Five equal thrusters push an underwater vehicle ahead, sideways, up and down. Some sit on a horizontal deck, others on an upright frame, and one bracket should serve them all.
- Deck or frame: 6 mm aluminium plate with two M6 holes, 25 mm apart.
- Thruster foot: 44 x 30 mm, with two M5 threads 30 mm apart along its longer side. Its middle stands 50 mm from the plate's face, and its seat is at a right angle to the plate.
- The thruster's axis is 72 mm from that seat. Depending on the place, it runs parallel to the plate or square to it.
- Thrust: 30 N running, about 62 N at peak torque, either way.
- Sea water; zincs protect the vehicle through its metal joints.
- 10 a year.

A seat at a right angle to a plate is an angle section, so I saw it from extruded 6063 and drill it in a jig. It is tumbled and left bare, so that the zincs protect it through its bolts.

The section is 75 x 35 x 5 mm, and each piece is 56 mm long. The short leg goes on the plate with two 6.6 mm holes, 20 mm from the heel, where the screw heads clear the 6 mm root radius. The long leg carries the foot at 50 mm.

To serve both directions, that leg has four 5.5 mm holes in a cross, each 15 mm from the centre. The foot uses one pair or the other, so it can be turned by 90 degrees, and it may sit on either face of the leg.

Peak thrust with the axis square to the plate bends the long leg with 62 x 0.072 = 4.5 N m. The root has 56 x 5² / 6 = 233 mm³, so it sees 19 MPa. That is low, and the thickness mainly keeps the thruster from shaking.

The part in OpenSCAD (millimetres):

```openscad
// Thruster bracket. Takes the mount along or across its long leg.

$fn = 96;
eps = 0.01;

MID_PITCH = 25;
// clearance holes, ISO 273
CLEAR_5 = 5.5;
CLEAR_6 = 6.6;
MOUNT_HOLES = 15;
BRACKET_W = 75;
BRACKET_H = 35;
BRACKET_T = 5;
BRACKET_L = 56;
BRACKET_BOLT = 20;
BRACKET_SEAT = 50;
BRACKET_ROOT = 6;
SIDES = [-1, 1];

module outline() {
    offset(r = -BRACKET_ROOT) offset(delta = BRACKET_ROOT)
        union() {
            square([BRACKET_W, BRACKET_T]);
            square([BRACKET_T, BRACKET_H]);
        }
}

// A hole through a leg, up along z.
module bore(d) {
    translate([0, 0, -eps])
        cylinder(d = d, h = BRACKET_T + 2 * eps);
}

module bracket_holes() {
    for (s = SIDES) {
        translate([0, BRACKET_BOLT, s * MID_PITCH / 2])
            rotate([0, 90, 0])
                bore(CLEAR_6);

        for (p = [[s * MOUNT_HOLES, 0], [0, s * MOUNT_HOLES]])
            translate([BRACKET_SEAT + p[0], 0, p[1]])
                rotate([-90, 0, 0])
                    bore(CLEAR_5);
    }
}

difference() {
    linear_extrude(height = BRACKET_L, center = true)
        outline();
    bracket_holes();
}
```
